Squeegees on hired scrubbers get scraped along racking and door frames. Each end of ours needs a bumper that rolls along the obstacle and keeps the aluminium squeegee plate off it.

It turns on an upright shoulder screw, 8 mm in diameter, with a 30 mm long shoulder and a 13 mm head. The screw stands on the squeegee plate, 376 mm from the machine's centreline; the plate's end is 396 mm from that line. The robot can lean on it with its rated driving force, 588 N. It works in dirty water and detergent and nobody will oil it. Two per machine make 600 a year.

No oil and plenty of water point to acetal, which runs dry on steel and hardly swells. It is turned from rod; 600 plain round pieces do not repay a mould.

A diameter of 65 mm reaches 408.5 mm from the centreline, 12.5 mm past the plate's end, so the roller touches before the plate does. The body is 29.6 mm high on a 30 mm shoulder. That leaves 0.4 mm of end play, so tightening the screw cannot lock it. The 8.2 mm bore runs the full height, and 588 N / (8 x 29.6 mm²) = 2.5 MPa is a light load for acetal.

Only an 18 mm boss, 4 mm high, rests on the plate. It lifts the wide rim clear, so grit does not get ground in between. Chamfers of 3 mm at both rims help it ride over edges.

The part in CadQuery (millimetres):

```python
"""End roller."""

import cadquery as cq

END_ROLLER_D = 65
SHOULDER_LONG = 30

r, top = END_ROLLER_D / 2, SHOULDER_LONG - 0.4
roller = (
    cq.Workplane("XZ")
    .polyline([(4.1, 0), (9, 0), (9, 4), (r - 3, 4), (r, 7), (r, top - 3), (r - 3, top), (4.1, top)])
    .close()
    .revolve(360, (0, 0, 0), (0, 1, 0))
)

result = roller
```
